- Drives three plungers of a high-pressure water pump at 950 rpm; 5,000 a year.
- Datum: the middle of the shaft's length, on its axis.
- Rods: at -36, 0 and +36 mm, 120 degrees apart, each with an 18 mm stroke. Their ends are bare aluminium, 18 mm wide, with 2 mm chamfers at the bore.
- Bearings: two 6205 (25 x 52 x 15 mm), inner faces at ±55.5 mm, corner radius 1 mm.
- Lip seals: 25 mm bore, from 72 to 79 mm out.
- Pulley: on either end, 20 mm bore, with a 6 x 6 x 25 mm key. Both ends reach ±127 mm, and the last 37 mm are for the pulley.
- Assembly: the shaft must enter sideways through one 52 mm bearing bore.
- Load: 4.9 kN from each rod in turn, at times from the middle and an outer one together; 45 N m of torque.
- Runs in splashed oil.

The entry bore sets the outline: everything must stay inside 52 mm. With a 9 mm throw, a 31 mm crankpin reaches 24.5 mm from the axis, inside the 51 mm cheeks.

The worst bending is at the middle pin, with an outer rod loaded too: 153 + 66 = 219 N m over bearings 126 mm apart. On 31 mm that is 75 MPa, and about twice that in the 2 mm fillets. 42CrMo4 bears it. The rods' chamfers clear those fillets, and the pins are 18.5 mm wide to give each rod 0.25 mm of play a side.

The shaft is drop forged with its throws, turned, induction hardened and ground, as bare aluminium needs a hard, smooth pin. The 25 mm journals end at 31 mm shoulders, with 0.8 mm fillets that fit under the bearing's corner. Both 20 mm ends have a keyway 3.5 mm deep, so the pulley can go on either side.

The model, in FreeCAD:

```python
"""Crankshaft."""

import FreeCAD as App
import Part
from FreeCAD import Vector
from math import cos, radians, sin

PITCH = 36
CYLINDERS, PHASES = (-PITCH, 0, PITCH), (0, 120, 240)
THROW = 9
SHAFT_L, SHAFT_D, SHAFT_END, KEY, KEYWAY_DEPTH, CENTRE_D = 254, 20, 37, (25, 6), 3.5, 6  # DIN 6885 key, for the pulley
BEARING, BEARING_Y, SHOULDER_D = (25, 52, 15), 55.5, 31
CRANKPIN_D, CRANKPIN_W, CHEEK_D, CHEEK_Y, CRANKPIN_R, SHOULDER_R = 31, 18.5, 51, 53, 2, 0.8
RUN, PRESS = 0.05, 0.02  # play of a running fit, grip of a press fit


def crankpin(phase):
    return THROW * cos(radians(phase)), THROW * sin(radians(phase))


KEY_Y, KEYWAY = (SHAFT_L - SHAFT_END) / 2, (KEY[0], KEY[1] - PRESS)  # P9 keyway
JOURNAL_D = BEARING[0] + 0.01  # k5 under the bearings


def shaft_outline():
    """From a shaft end to the first cheek, as (diameter, y)."""
    end, step = SHAFT_L / 2, SHAFT_L / 2 - SHAFT_END
    return [(SHAFT_D - 2, end), (SHAFT_D, end - 1), (SHAFT_D, step), (JOURNAL_D - 2.5, step), (JOURNAL_D, step - 2.5),
            (JOURNAL_D, BEARING_Y), (SHOULDER_D, BEARING_Y), (SHOULDER_D, CHEEK_Y), (CHEEK_D - 2, CHEEK_Y), (CHEEK_D, CHEEK_Y - 1)]


def keyway(y):
    r, s, z = KEYWAY[1] / 2, (KEYWAY[0] - KEYWAY[1]) / 2, SHAFT_D / 2 - KEYWAY_DEPTH
    a, b = Vector(r, y - s, z), Vector(r, y + s, z)
    c, d = Vector(-r, y + s, z), Vector(-r, y - s, z)
    wire = Part.Wire([
        Part.LineSegment(a, b).toShape(),
        Part.Arc(b, Vector(0, y + s + r, z), c).toShape(),
        Part.LineSegment(c, d).toShape(),
        Part.Arc(d, Vector(0, y - s - r, z), a).toShape(),
    ])
    return Part.Face(wire).extrude(Vector(0, 0, 2 * KEYWAY_DEPTH))


half = [(0, SHAFT_L / 2 - CENTRE_D * cos(radians(30))), (CENTRE_D, SHAFT_L / 2), *shaft_outline()]
outline = half + [(d, -y) for d, y in half[::-1]]

# round a crankpin, with a fillet at each cheek
base, axis = Vector(0, -CRANKPIN_W / 2, 0), Vector(0, 1, 0)
gap = Part.makeCylinder(CHEEK_D, CRANKPIN_W, base, axis).cut(
    Part.makeCylinder((CRANKPIN_D - RUN) / 2, CRANKPIN_W, base, axis)
)
gap = gap.makeFillet(
    CRANKPIN_R,
    [e for e in gap.Edges if isinstance(e.Curve, Part.Circle) and e.Curve.Radius < CRANKPIN_D / 2],
)

shoulders = ((JOURNAL_D, BEARING_Y), (SHAFT_D, SHAFT_L / 2 - SHAFT_END))
points = [Vector(d / 2, y, 0) for d, y in outline]
shaft = Part.Face(Part.makePolygon(points + points[:1])).revolve(Vector(0, 0, 0), axis, 360)
shaft = shaft.makeFillet(
    SHOULDER_R,
    [e for e in shaft.Edges if isinstance(e.Curve, Part.Circle)
     and (round(2 * e.Curve.Radius, 2), round(abs(e.Curve.Center.y), 2)) in shoulders],
)

for y, (x, z) in zip(CYLINDERS, map(crankpin, PHASES)):
    shaft = shaft.cut(gap.translated(Vector(x, y, z)))

result = shaft.cut(keyway(KEY_Y)).cut(keyway(-KEY_Y))
Part.show(result)
```
